We need 5 million a year of the downstream half of a disposable syringe filter. It carries the membrane against the sample's pressure, gathers the filtrate and delivers it to a needle or tube fitting. Take z = 0 at its flat inner face, with the tip upward.

The membrane is a PES disc, 26.4 mm across and 0.15 thick. It lies on z = 0, needs 24.8 open, and nothing may leak round its edge.

The other half is PP. Its stop ring, 26.7 to 27.3 across, meets z = 0. Outside that is a groove 0.2 deep, then a bore of 28.1 that widens 1° a side up to z = 1.5 and opens to 28.6 above. The joint is permanent.

A rim moulded on later covers everything outside 26 mm at z = 1.8.

The outlet is a male Luer slip: 6%, 3.925 to 3.990 at the tip, 7.5 long or more, bore under 2.9. The tip may reach z = 16.7. Pressure is 5.5 bar; one autoclave run at 121 °C.

PP welds to the PP collar and bears the autoclave, so this half is injection-moulded in medical PP. Its edge is 0.36 mm larger in diameter than the bore and melts in as a shear joint; a rebate 0.4 mm high below it takes flash.

The face stays flat outside 24.8 mm, which leaves 0.8 mm of membrane edge to heat-seal. Pressure presses on that seal. Inside, ring grooves 0.5 mm wide at 0.8 mm pitch carry the membrane over short spans, and eight channels lead inward. A bar with a 1 mm support keeps the membrane out of the bore. The support also takes the gate, sunk 0.1 mm so that its mark stays below the face.

The flange is 1.8 mm thick, and a cone raises this to 3.6 mm at the hub, where bending needs it. The cone starts at 24.2 mm, leaving a flat for the welding horn and the rim's mould. The mould parts at the flange's top edge, so no seam crosses the 7.6 mm Luer cone.

The model, in FreeCAD:

```python
"""Outlet half. Origin: the middle of the flat face that carries the membrane and lands on the inlet's stop."""

import FreeCAD as App
import Part
from FreeCAD import Vector
from math import radians, tan

DRAFT = tan(radians(1))
LUER_TAPER = 0.06  # on the diameter
TIP_D = 3.96  # male Luer slip
TIP_LENGTH = 7.6
TIP_EDGE_R = 0.15
MEMBRANE_D = 26.4  # the disc of the nominal 30 mm size
SEAT_PLAY = 0.3  # on the membrane's diameter
STOP_Z = 11.3  # height of this part's z = 0 in the assembled filter; the section below is drawn from 0 instead
STOP_WIDTH = 0.3  # this ring also keeps flash from the membrane
TRAP_WIDTH = 0.4  # flash trap: a half-round groove in the inlet, under a rebate in the outlet
TRAP_HEIGHT = 0.4  # of the rebate
WELD_INTERFERENCE = 0.36  # on the diameter; the halves are drawn as moulded and overlap by what melts
SEAT_D = MEMBRANE_D + SEAT_PLAY
STOP_D = SEAT_D + 2 * STOP_WIDTH
COLLAR_BORE = STOP_D + 2 * TRAP_WIDTH
OUTLET_D = COLLAR_BORE + WELD_INTERFERENCE
OPEN_D = 24.8
RING_PITCH = 0.8
RING_COUNT = 13
GROOVE_WIDTH = 0.5
GROOVE_DEPTH = 0.3
GROOVE_SIDE = 65  # slope of the sides
CHANNEL_COUNT = 8
CHANNEL_WIDTH = 0.7
SUMP_D = 3.4
PORT_D = 3
PORT_DRAFT = 2  # degrees
OUTLET_FLANGE_T = 1.8
CONE_D = 24.2  # the land outside this takes the welding horn and the rim's mould
CONE_RISE = 1.8
HUB_D = 5.4
HUB_HEIGHT = 2.5
HUB_ROOT_R = 0.3
HUB_EDGE_R = 0.2
BORE_D = 2.3  # at the tip
BORE_DRAFT = tan(radians(0.5))
BRIDGE_WIDTH = 1.1  # the bar across the port
SUPPORT_D = 1
SUPPORT_RECESS = 0.1  # keeps the gate's mark off the membrane
BRIDGE_TOP = OUTLET_FLANGE_T  # the bore begins on the mould's parting plane
HUB_Z = OUTLET_FLANGE_T + CONE_RISE
SHOULDER_Z = HUB_Z + HUB_HEIGHT
TIP_Z = SHOULDER_Z + TIP_LENGTH


def joint_wall(diameter, height, base=STOP_Z):
    """(r, z) on a drafted wall of the shear joint, at a height above the stop, which lies at z = base."""
    return diameter / 2 + height * DRAFT, base + height


def make_face(points):
    """A flat face inside the closed polygon through the points."""
    return Part.Face(Part.makePolygon(points + points[:1]))


def make_flow_field():
    """The room of the sump, ring grooves and radial channels, rising from z = 0."""
    outer_ring = (OPEN_D - GROOVE_WIDTH) / 2
    inset = GROOVE_DEPTH / tan(radians(GROOVE_SIDE))
    sump = Part.makeCone(SUMP_D / 2, SUMP_D / 2 - inset, GROOVE_DEPTH)
    grooves = []
    for k in range(RING_COUNT):
        r = outer_ring - k * RING_PITCH
        profile = make_face([
            Vector(r - GROOVE_WIDTH / 2, 0, 0),
            Vector(r + GROOVE_WIDTH / 2, 0, 0),
            Vector(r + GROOVE_WIDTH / 2 - inset, 0, GROOVE_DEPTH),
            Vector(r - GROOVE_WIDTH / 2 + inset, 0, GROOVE_DEPTH),
        ])
        grooves.append(profile.revolve(Vector(0, 0, 0), Vector(0, 0, 1), 360))
    channel = make_face([
        Vector(0, -CHANNEL_WIDTH / 2, 0),
        Vector(0, CHANNEL_WIDTH / 2, 0),
        Vector(0, CHANNEL_WIDTH / 2 - inset, GROOVE_DEPTH),
        Vector(0, -CHANNEL_WIDTH / 2 + inset, GROOVE_DEPTH),
    ]).extrude(Vector(outer_ring, 0, 0))
    for k in range(CHANNEL_COUNT):
        grooves.append(channel.rotated(Vector(0, 0, 0), Vector(0, 0, 1), k * 360 / CHANNEL_COUNT))
    return sump.multiFuse(grooves).removeSplitter()


field = make_flow_field()
root = (HUB_D / 2, HUB_Z)
shoulder = (HUB_D / 2 - HUB_HEIGHT * DRAFT, SHOULDER_Z)
tip = (TIP_D / 2, TIP_Z)

# Flange with the flash trap's rebate and the weld face, cone, hub and male Luer slip
section = [(0, 0), (STOP_D / 2, 0), joint_wall(STOP_D, TRAP_HEIGHT, 0), joint_wall(OUTLET_D, TRAP_HEIGHT, 0),
           joint_wall(OUTLET_D, OUTLET_FLANGE_T, 0), (CONE_D / 2, OUTLET_FLANGE_T), root, shoulder,
           ((TIP_D + TIP_LENGTH * LUER_TAPER) / 2, SHOULDER_Z), tip, (0, TIP_Z)]
outlet = make_face([Vector(r, 0, z) for r, z in section]).revolve(Vector(0, 0, 0), Vector(0, 0, 1), 360)
for (r, z), radius in ((root, HUB_ROOT_R), (shoulder, HUB_EDGE_R), (tip, TIP_EDGE_R)):
    edges = [e for e in outlet.Edges if isinstance(e.Curve, Part.Circle)
             and abs(e.Curve.Radius - r) < 1e-4 and abs(e.Curve.Center.z - z) < 1e-4]
    outlet = outlet.makeFillet(radius, edges)

# Bore
bore_length = TIP_Z - BRIDGE_TOP
outlet = outlet.cut(Part.makeCone(BORE_D / 2 - bore_length * BORE_DRAFT, BORE_D / 2, bore_length,
                                  Vector(0, 0, BRIDGE_TOP)))

# Grooves and channels gather the filtrate; the ribs between them carry the membrane
outlet = outlet.cut(field)

# Port, open on both sides of a bridge
port_height = BRIDGE_TOP - GROOVE_DEPTH
port_inset = port_height * tan(radians(PORT_DRAFT))
port = Part.makeCone(PORT_D / 2, PORT_D / 2 - port_inset, port_height, Vector(0, 0, GROOVE_DEPTH))
bridge = make_face([
    Vector(-SUMP_D / 2, -BRIDGE_WIDTH / 2, GROOVE_DEPTH),
    Vector(-SUMP_D / 2, BRIDGE_WIDTH / 2, GROOVE_DEPTH),
    Vector(-SUMP_D / 2, BRIDGE_WIDTH / 2 + port_inset, BRIDGE_TOP),
    Vector(-SUMP_D / 2, -BRIDGE_WIDTH / 2 - port_inset, BRIDGE_TOP),
]).extrude(Vector(SUMP_D, 0, 0))
bridge.rotate(Vector(0, 0, 0), Vector(0, 0, 1), 45)
outlet = outlet.cut(port.cut(bridge))

# A support on the bridge keeps the membrane out of the port, and takes the gate
support_height = GROOVE_DEPTH - SUPPORT_RECESS
support = Part.makeCone(SUPPORT_D / 2, SUPPORT_D / 2 + support_height * tan(radians(PORT_DRAFT)), support_height,
                        Vector(0, 0, SUPPORT_RECESS))
outlet = outlet.fuse(support).removeSplitter()

result = outlet
Part.show(result)
```
